- Passes the tilt motor's drive to the camera's gear inside a narrow, sealed fork cheek.
- Datum: the idler's post, with z 0 on the cheek's inner wall.
- Post: stainless steel, fixed, 4.96 mm, 5.3 mm long.
- Camera gear: module 0.5, 54 teeth, 29.5 mm from the post.
- Motor pinion: module 0.5, 24 teeth, 22 mm from the post and 150° round from the camera gear.
- Both mates have their teeth from z 2.2 to 4.8.
- A fixed disc closes the cheek at z 5.5 over the post. Room round the idler: 34.2 mm diameter.
- Tooth force up to 74 N, when the camera is forced and its clutch slips. The idler turns below 10 rpm, both ways.
- Greased, in dry gas. One for each of 150 cameras a year.

The two centre distances leave one answer for the teeth: 64 at module 0.5. What remains is to keep a thin gear upright on a short post. I give it a 9 mm hub that fills the cheek from wall to disc, 5.3 mm long with 0.1 mm free at each end. That needs no washer or clip.

Brass runs well on the stainless post with grease, so there's no separate bush; the reamed 5 mm bore is the bearing. Both meshes push the same way, and together they load the post with up to about 157 N, which is 6 MPa over the bore.

The toothed rim is 2.6 mm wide, as its mates are. At 74 N the tooth root sees about 74 / (2.6 x 0.5 x 0.42) = 135 MPa, which half-hard brass bears. The blank is turned and reamed first, then hobbed true to its bore.

CAD program (CadQuery, mm):

```python
"""Tilt idler. Here z 0 is the toothed rim's inner face, which lies at z 2.2 from the cheek's inner wall; Z runs toward the disc."""

import math
import cadquery as cq

BREAK = 0.3
FINE_MODULE = 0.5
TILT_IDLER = 64
FORK_HALF = 24
FORK_ARM_T = 4
FORK_X = FORK_HALF + FORK_ARM_T
TILT_GEAR_X = 30.2
TILT_GEAR_W = 2.6
POST_D = 5


def flank(module, teeth, backlash):
    """Three (radius, half angle) points of a 20 degree involute flank, from its foot to its tip."""
    pitch_r, pressure = module * teeth / 2, math.radians(20)
    base_r, involute = pitch_r * math.cos(pressure), lambda a: math.tan(a) - a
    foot, tip = max(base_r, pitch_r - 1.25 * module), pitch_r + module
    half = (math.pi * module / 2 - backlash) / (2 * pitch_r) + involute(pressure)
    return [(r, half - involute(math.acos(base_r / r))) for r in (foot, 0.6 * foot + 0.4 * tip, tip)]


def polar(r, a):
    return (r * math.cos(a), r * math.sin(a))


def backlash(module):
    return 0.08 * module


def spur(module, teeth):
    """Closed outline of a spur gear whose flanks start on its root circle, with one tooth on +X."""
    (foot_r, foot_a), (mid_r, mid_a), (tip_r, tip_a) = flank(module, teeth, backlash(module))
    step = 2 * math.pi / teeth
    plan = cq.Workplane("XY").moveTo(*polar(foot_r, -foot_a))
    for i in range(teeth):
        a = i * step
        plan = (
            plan.threePointArc(polar(mid_r, a - mid_a), polar(tip_r, a - tip_a))
            .threePointArc(polar(tip_r, a), polar(tip_r, a + tip_a))
            .threePointArc(polar(mid_r, a + mid_a), polar(foot_r, a + foot_a))
            .threePointArc(polar(foot_r, a + step / 2), polar(foot_r, a + step - foot_a))
        )
    return plan.close()


IDLER_HUB = TILT_GEAR_X - FORK_X - 0.1

hub = cq.Workplane("XY", origin=(0, 0, -IDLER_HUB)).circle(9 / 2).extrude(IDLER_HUB + TILT_GEAR_W + 0.6)

gear = (
    spur(FINE_MODULE, TILT_IDLER)
    .extrude(TILT_GEAR_W)
    .union(hub)
    .faces("<Z")
    .workplane()
    .hole(POST_D)
)

# the post bore's lead-in
gear = gear.faces("<Z").edges(cq.selectors.RadiusNthSelector(0)).chamfer(BREAK)

result = gear
```
